- Removable tray under the sample tube of a cytometer. It must hold 100 mL and keep drips from a carried tray's edge.
- Frame: x rearward, y left, z up from the bench, in mm.
- Rests on a steel bracket, top face at z = 20, with 4.2 mm holes at (-45, -215) and (-140, -120). The bracket's front edge should not show; it runs along x = -193 and y = -268 with an arc of 141.
- Bay walls at x = -9 and y = -84, with a 47 mm corner between them.
- The housing above ends at x = -204 and y = -279, with a 165 mm corner; stay within it.
- Drips fall at (-123, -198).
- A column's foot hangs at z = 42. The tray lifts and slides out diagonally to the front beneath it, without tools.
- Washed by hand; buffer and cleaning fluid. 500 a year.

A shallow dish with curved sides and locating pegs is a simple moulding. PC-ABS, 2.5 mm thick at the floor, stands up to washing.

The rim is at z = 36, 6 mm under the column's foot. Two pegs, 2.5 mm long, drop into the bracket's holes, so a lift of 3 mm frees the tray and it still passes beneath the column. Each peg reaches 1.5 mm under the hollow of the raised ring, so its 3.5 mm root runs on 2.5 mm further up, to z = 22.5, and fills the hollow above it. If it ended at z = 20, little more than half of it would be joined, and the overhang would be an undercut that holds the moulding in its tool.

From the floor at z = 22.5 to the rim there is room for about 0.34 L, over three times what is asked.

A raised ring, 7 mm high, runs round the floor 18 to 36 mm in from the edge, and 13 to 31 mm at the front corner. Drips land inside it. The ring is closed, because through a gap at the front they would run out to the rim when the tray is tipped that way as it is carried. It holds about 87 mL, and a larger spill runs over it into the rest of the tray.

Along the front a 3 mm skirt hangs to z = 17, in front of the bracket, and hides its edge.

The rim's front corner is an arc of 154 mm and lies 1.1 mm inside the housing's 165 mm corner; an arc of 148 mm would stand 1.4 mm out past it. The skirt clears the bracket by 1.5 mm there.

The model, in build123d:

```python
"""Drip tray."""

import math
from functools import cache
from build123d import *

WIDTH = 580
DEPTH = 430
FRONT = -DEPTH / 2
RIGHT = -WIDTH / 2
WALL, THIN_WALL = 3, 2.5
BROW_SETBACK = 11
RAIL_Z = 20
BAY_X = -11.5
BAY_RADIUS = 45
TRAY_Z, TRAY_TOP, TRAY_SETBACK, TRAY_RADIUS, TRAY_BEAD = 17, 36, 4, 154, (18, 36, 7)  # bead: from, to, height
UP = (0, 0, 1)
DOWN = (0, 0, -1)
CUT = Mode.SUBTRACT


def across(corner):
    """The twin of a plan point on the other side of the bay's diagonal."""
    return (corner[1] - RIGHT + FRONT, corner[0] - FRONT + RIGHT, *corner[2:])


def level(points, z):
    return [(x, y, z) for x, y in points]


def inset(corners, by):
    """Anticlockwise corners (x, y, radius) moved inward; the arcs keep their centres."""
    moved = []
    for before, corner, after in zip(corners[-1:] + corners, corners, corners[1:] + corners[:1]):
        way_in = (Vector(corner[:2]) - Vector(before[:2])).normalized()
        way_out = (Vector(after[:2]) - Vector(corner[:2])).normalized()
        shift = Vector(UP).cross(way_in + way_out) * (by / (1 + way_in.dot(way_out)))
        radius = corner[2] if len(corner) > 2 else 0
        moved.append((corner[0] + shift.X, corner[1] + shift.Y, radius and radius - by * math.copysign(1, way_in.cross(way_out).Z)))
    return moved


def outline(corners, plane=Plane.XY):
    """A sketch through corners (x, y) or (x, y, radius)."""
    with BuildSketch(plane) as sketch:
        Polygon(*[c[:2] for c in corners], align=None)
        for x, y, radius in (c for c in corners if len(c) > 2 and c[2]):
            fillet(sketch.vertices().sort_by_distance((x, y))[0], radius)
    return sketch.sketch


def prism(corners, heights, mode=Mode.ADD, plane=Plane.XY):
    extrude(outline(corners, plane.offset(heights[0])), heights[1] - heights[0], dir=plane.z_dir, mode=mode)


def taper(corners, start, end, mode=Mode.ADD, plane=Plane.XY):
    """A drafted extrusion between two stations (height, inset)."""
    with BuildPart() as drafted:
        prism(inset(corners, start[1]), (0, end[0] - start[0]))
        sides = [face for face in drafted.faces() if abs(face.normal_at().Z) < 0.5]
        draft(sides, Plane.XY, math.degrees(math.atan2(end[1] - start[1], end[0] - start[0])))
    add(plane.offset(start[0]).location * drafted.part, mode=mode)


def aim(points, way):
    return [Location(Plane(point, z_dir=way)) for point in points]


def rods(points, way, d, length, mode=Mode.ADD, end_d=None):
    """Cylinders, or cones that end at end_d, from each point along way."""
    with Locations(*aim(points, way)):
        if end_d is None:
            Cylinder(d / 2, length, align=(Align.CENTER, Align.CENTER, Align.MIN), mode=mode)
        else:
            Cone(d / 2, end_d / 2, length, align=(Align.CENTER, Align.CENTER, Align.MIN), mode=mode)


BROW_Y = RIGHT + BROW_SETBACK
BAY_Y = across((BAY_X, 0))[1]
TRAY_PEGS = [(-45, -215), across((-45, -215))]
TRAY = [(across((0, BROW_Y + TRAY_SETBACK))[0], BROW_Y + TRAY_SETBACK, TRAY_RADIUS), (BAY_X + 1, BROW_Y + TRAY_SETBACK, 4),
        (BAY_X + 1, BAY_Y + 1, BAY_RADIUS), across((BAY_X + 1, BROW_Y + TRAY_SETBACK, 4))]


def tray_bead(less, foot):
    """The raised ring round the drips, closed so that they stay in it when the tray is tipped."""
    start, end, high = TRAY_BEAD
    # the front arc leaves room on each side for the next corner's
    ring = [(*TRAY[0][:2], TRAY_RADIUS - 12), (*TRAY[1][:2], end + 6), TRAY[2], (*TRAY[3][:2], end + 6)]
    with BuildPart() as bead:
        taper(ring, (foot, start + less), (foot + high, start + less + 5))
        taper(ring, (foot, end - less), (foot + high, end - less - 5), mode=CUT)
    return bead.part


@cache
def tray_body():
    with BuildPart() as body:
        taper(TRAY, (TRAY_Z, 0.8), (TRAY_TOP, 0))
        under = [(TRAY[0][0] + WALL, TRAY[0][1] + WALL, TRAY[0][2] - WALL), (0, TRAY[0][1] + WALL), (0, 0), (TRAY[0][0] + WALL, 0)]
        prism(under, (TRAY_Z, RAIL_Z), CUT)
        add(tray_bead(1.7, RAIL_Z), mode=CUT)
        rods(level(TRAY_PEGS, RAIL_Z), DOWN, 3.5, 2.5, end_d=3)
        rods(level(TRAY_PEGS, RAIL_Z), UP, 3.5, THIN_WALL, end_d=3.7)  # their roots fill the ring's hollow above them
    return body.part


floor = RAIL_Z + THIN_WALL
with BuildPart() as room:
    taper(TRAY, (floor, THIN_WALL + 0.6), (TRAY_TOP, THIN_WALL))
    add(tray_bead(0, floor), mode=CUT)
with BuildPart() as tray:
    add(tray_body())
    add(room.part, mode=CUT)

result = tray.part
```
